A cargo robot's bed slides on plastic blocks along a flat rail, and something must keep the blocks from lifting off or drifting outward. The rail is 726 mm long. Measured from its top and its outer edge, the blocks are 26 mm high, 26 mm long and reach to 4 mm inside that edge. With the bed drawn out and loaded at its tip, one block pushes up with 750 N. A locking plunger with an M16 body comes in from outside, 393 mm from the rail's rear end and 13 mm above its top. It screws into an M16 x 1.5 nut, 24 mm across flats, that is welded to the part's outer face. Mud and rain get in. One is fitted to each robot, 300 a year.

The part needs a wall beside the blocks and a lip over them, which is an angle section. I saw it from sharp-cornered S235 angle, 15 x 30 x 3 mm, to the rail's 726 mm. 

Standing on the rail's outer edge, the 30 mm leg puts the lip's underside at 27 mm, 1 mm over the blocks. Its inner face is also 1 mm from their ends. That play lets the bed slide with some dirt in the track.

The lip covers 11 mm of each block. At the middle of that overlap, 8 mm from the middle of the upright leg, 750 N gives 750 x 8 / 39 mm³ = 154 MPa in that leg over a block's length, about two thirds of yield.

A 16.5 mm hole, 17 mm below the top, passes the plunger's body. The angle is welded to the rail and powder coated with it.

The part in build123d (millimetres):

```python
"""Left guide, drawn upside down: x runs forward from its rear end, y inward from its outer face, z down from its top."""

from build123d import *

TOP_Z = 410
PANEL_PLAY = 0.5  # round the fittings in their holes
RUNNER = (30, 15, 2)
RUNNER_Y = (-333, 393)
RUNNER_TOP = TOP_Z + RUNNER[1]
GUIDE = (15, 30, 3)  # an angle whose flange holds the glides down
GUIDE_TOP = RUNNER_TOP + GUIDE[1]
SMALL_TUBE = (20, 20, 1.5)
GLIDE_WALL = 3
BASE_Z = RUNNER_TOP + GLIDE_WALL + SMALL_TUBE[1] / 2
LOCK_Y = 0
LOCK_THREAD = 16
UP = (Align.CENTER, Align.CENTER, Align.MIN)


def span(pair):
    return pair[1] - pair[0]


LOCK_HOLE = (RUNNER_Y[1] - LOCK_Y, GUIDE_TOP - BASE_Z, LOCK_THREAD + PANEL_PLAY)  # along the left guide, under its top, diameter
locking = True

w, h, wall = GUIDE
with BuildPart() as angle:
    with BuildSketch(Plane.YZ):
        Polygon((0, 0), (w, 0), (w, wall), (wall, wall), (wall, h), (0, h), align=None)
    extrude(amount=span(RUNNER_Y))
    if locking:
        with Locations(Location((LOCK_HOLE[0], 0, LOCK_HOLE[1]), (-90, 0, 0))):
            Cylinder(LOCK_HOLE[2] / 2, wall, align=UP, mode=Mode.SUBTRACT)

result = angle.part
```
